Twenty square wafers, 150 mm wide and 0.6 to 0.8 mm thick, stand at 6.35 mm pitch in a bath rack, and this part keeps one side of them upright; an identical one faces it. Measured from its screw axis at mid-length, the wafers' centreline is 80.25 mm away, and the rods below have grooves with 2.5 mm mouths, 87.5 mm down. The end plates are 139 mm apart, with seats 15.5 × 30 mm, rounded to 2.5 mm at the corners and 2 mm deep, centred 1.75 mm towards the wafers and 0.5 mm below the axis, where M6 screws reach 12 mm in. Wafers come from above, weigh 0.36 N each and only lean here. They need 1 to 2 mm of total side play cold, at least 1 mm of hold on both edges at 130 °C, and contact only in their outer 6 mm. Acids, alkalis and water must drain away; 200 a year.

PTFE withstands the baths but grows about 1.4% from 20 to 130 °C, and that sets the slots. Roots 4.5 mm from the screw axis give 1.5 mm of total play cold. A depth of 5 mm still holds 1.2 mm of the far edge when hot, with both rails at the outer end of their seat play.

The slots are 1.2 mm wide. A 0.6 mm wafer can then stray 4.9 mm at the rods, short of the next mouth at 5.1 mm. Gabled tooth tops and a rib sloping 20° steer the corners in.

The rail is milled from strip. Two bays leave a 5 mm web and a toothed rib, 13 mm high at its tips, so liquid runs off. Thick ends fill the seats, with 0.1 mm of play all round, and the M6 threads run on into the rib. A 3.5 mm hole from below drains the room behind each screw. The off-centre screw holes stop the rail being fitted upside down.

The model, in CadQuery:

```python
"""Side rail. Along X on its screws' axis, teeth toward +Y."""

from math import radians, tan
import cadquery as cq

SLOTS, PITCH = 20, 6.35
SLOT_W = 1.2  # so narrow that a wafer tilted in the rails cannot reach its neighbour's groove
MOUTH_ANGLE = 60
SPAN = 139  # between the plates
END_SLOT_X = (SLOTS - 1) * PITCH / 2
EDGE = 0.5  # chamfer on handled edges and on ends that enter a seat
THREAD = 6
TAP_DRILL, TAP_DEPTH, DRILL_DEPTH = 5, 16, 20
DRAIN_D, DRAIN_X = 3.5, END_SLOT_X - PITCH  # from below into the room behind each frame screw
SEAT_DEPTH, SEAT_R, SEAT_PLAY, TENON_L = 2, 2.5, 0.1, 2.5
BAR_L = SPAN + 2 * SEAT_DEPTH  # rails and rods
RAIL_H, RAIL_T = 30, 15.5
RAIL_DROP = 0.5
BAY_DEPTH, BAY_R, BLOCK_L, TOOTH_H = 10.5, 2.5, 6.5, 13
RAIL_MOUTH, RAIL_SLOT_DEPTH = 3, 5  # keeps both wafer edges when the rack grows in a hot bath
RAMP_ANGLE, RIDGE = 20, 1  # the rib's top slopes to the slots, and each tooth is gabled to a ridge
RIDGE_Z = TOOTH_H / 2 + RAIL_SLOT_DEPTH * tan(radians(RAMP_ANGLE))
TOOTH_OUT = 9.5  # tooth tips from the screws' axis
RAIL_MIDDLE = TOOTH_OUT - RAIL_T / 2
RAIL_DRAIN_Y = 1  # clear of the web


def flare_depth(mouth):
    """How deep the lead-in of a slot with this mouth reaches."""
    return (mouth - SLOT_W) / 2 / tan(radians(MOUTH_ANGLE / 2))


def slot_row(face, mouth, depth):
    """The Y-shaped sections of all wafer slots, cut down from y = face."""
    half = [(SLOT_W / 2, face - depth), (SLOT_W / 2, face - flare_depth(mouth)),
            (mouth / 2, face), (mouth / 2, face + depth)]
    outline = half + [(-x, y) for x, y in reversed(half)]
    return cq.Sketch().rarray(PITCH, 1, SLOTS, 1).polygon(outline + outline[:1])


def tapped_hole(drilled=DRILL_DEPTH):
    """The room of a thread and its drilled hole, inward from the bar's +X end."""
    end = cq.Workplane("YZ", origin=(BAR_L / 2, 0, 0))
    thread = end.circle(THREAD / 2).extrude(-TAP_DEPTH)
    drill = cq.Workplane("YZ", origin=(BAR_L / 2, 0, 0)).circle(TAP_DRILL / 2).extrude(-drilled)
    return thread.union(drill)


def drains(y):
    return (
        cq.Workplane("XY")
        .pushPoints([(-DRAIN_X, y), (DRAIN_X, y)])
        .circle(DRAIN_D / 2)
        .extrude(-TOOTH_H / 2)
    )


def rail_tenon():
    return (
        cq.Workplane("YZ", origin=(-BAR_L / 2, RAIL_MIDDLE, -RAIL_DROP))
        .rect(RAIL_T - 2 * SEAT_PLAY, RAIL_H - 2 * SEAT_PLAY)
        .extrude(BAR_L)
        .edges("|X")
        .fillet(SEAT_R)
        .faces("<X or >X")
        .edges()
        .chamfer(EDGE)
    )


def bay(side, slope):
    """The room above or below the rib, cut in from the tooth tips."""
    outline = (
        cq.Workplane("XZ", origin=(0, TOOTH_OUT, side * (TOOTH_H + RAIL_H) / 2))
        .rect(SPAN - 2 * BLOCK_L, RAIL_H)
        .val()
    )
    face = cq.Face.makeFromWires(outline)
    face = face.fillet2D(BAY_R, face.Vertices())
    way = cq.Vector(0, -1, tan(radians(slope))) * BAY_DEPTH
    return cq.Workplane(obj=cq.Solid.extrudeLinear(face, way))


hole = tapped_hole()
rail = (
    cq.Workplane("XY", origin=(0, RAIL_MIDDLE, -RAIL_DROP))
    .box(BAR_L - 2 * TENON_L, RAIL_T, RAIL_H)
    .edges("|X and <Y")
    .chamfer(EDGE)
    .union(rail_tenon())
)
for side, slope in ((1, RAMP_ANGLE), (-1, 0)):  # two bays leave a rib between the end blocks
    rail = rail.cut(bay(side, slope))

slots = (
    cq.Workplane("XY", origin=(0, 0, -RAIL_H / 2))
    .placeSketch(slot_row(TOOTH_OUT, RAIL_MOUTH, RAIL_SLOT_DEPTH))
    .extrude(RAIL_H)
)
lead_ins = (  # lead-ins from above
    cq.Workplane("XZ", origin=(0, TOOTH_OUT, 0))
    .placeSketch(slot_row(RIDGE_Z, PITCH - RIDGE, TOOTH_H))
    .extrude(RAIL_SLOT_DEPTH)
)
rail = rail.cut(slots).cut(lead_ins)
rail = rail.cut(hole).cut(hole.mirror("YZ"))
rail = rail.cut(drains(RAIL_DRAIN_Y))

result = rail
```
